- A small lever opens the elbow lock of an arm prosthesis when a cord pulls it. This spring takes it back.
- Datum: the lever's axis and its upper face, seen from above, x to the right and y up the page.
- The lever turns 30° clockwise when pulled. Its hub is 13 mm across and 1.9 mm high.
- The ceiling is a fixed plate 2.1 mm above the lever's face.
- Fixed abutment: a 5 mm pin at x 0, y 13.
- Hold on the lever: a 1.5 mm hole, 4 mm deep, at x -7.6, y -7.8.
- A latch drags on the lever with about 20 N mm, which the spring must overcome at rest. At full pull it may add no more than 3 N to the cord, which acts at 25.2 mm.
- Lightly greased. 120 a year.

The window is 20 N mm at rest and 3 x 25.2 = 76 N mm at full pull. Only 2.1 mm of height is free, so a torsion spring round the hub is the natural form.

Spring steel wire of 0.8 mm with 1.4 turns at a mean radius of 7.7 mm gives 206000 x 0.020 / 74 = 56 N mm per radian, or 1 N mm per degree. Fitted 30° tighter than free, it pushes with 30 N mm at rest and 60 N mm at full pull.

At a pitch of 0.85 mm the coil is 2.0 mm high and just fits under the plate. Pulling the lever winds it tighter. Its inside then shrinks from 7.3 to about 6.9 mm radius, still clear of the hub's 6.5 mm.

One straight leg, 10 mm long, leans on the pin and needs no fastening. The other ends in a 4 mm hook that drops into the lever's hole. The shape is given as fitted, with the lever at rest.

The model, in build123d:

```python
"""Lever spring. A leg on the stop pin, the coils, and a leg whose hook stands in the lever. The lever's upper face lies at z = 30.9."""

import math
from build123d import *

def polar(r, angle):
    return r * math.cos(math.radians(angle)), r * math.sin(math.radians(angle))


def tangent_end(centre, r, angle, length):
    """The end of a straight that leaves a circle clockwise at that angle."""
    return tuple(Vector(centre[:2]) + Vector(polar(r, angle)) + Vector(polar(length, angle - 90)))[:2]


TURN_PIN_R = 13
STOP_PIN_D = 5
RETURN_WIRE = 0.8
RETURN_R = 7.7
RETURN_PITCH = 0.85
RETURN_TURN = 504
RETURN_Z = 32.5
RETURN_LEGS = (10, 8)
RETURN_BEND = 1.2
RETURN_HOOK = 4
RETURN_FROM = 90 - math.degrees(math.acos((RETURN_R + (RETURN_WIRE + STOP_PIN_D) / 2) / TURN_PIN_R))
RETURN_TO = RETURN_FROM - RETURN_TURN
RETURN_LOW = RETURN_Z - RETURN_PITCH * RETURN_TURN / 360
RETURN_FOOT = (*tangent_end((0, 0), RETURN_R, RETURN_TO, RETURN_LEGS[1]), RETURN_LOW - RETURN_HOOK)

root = Plane((*polar(RETURN_R, RETURN_FROM), RETURN_Z), z_dir=polar(1, RETURN_FROM + 90))
with BuildPart() as spring:
    with BuildSketch(root) as wire:
        Circle(RETURN_WIRE / 2)
    sweep(wire.sketch, Edge.make_helix(RETURN_PITCH, RETURN_Z - RETURN_LOW, RETURN_R).moved(Pos(0, 0, RETURN_Z) * Rot(0, 0, RETURN_FROM) * Rot(180, 0, 0)), is_frenet=True)
    extrude(wire.sketch, RETURN_LEGS[0])
    with BuildLine():
        FilletPolyline(RETURN_FOOT, (*RETURN_FOOT[:2], RETURN_LOW), (*polar(RETURN_R, RETURN_TO), RETURN_LOW), radius=RETURN_BEND)
    with BuildSketch(Plane(RETURN_FOOT)) as hook:
        Circle(RETURN_WIRE / 2)
    sweep(hook.sketch)

result = spring.part
```
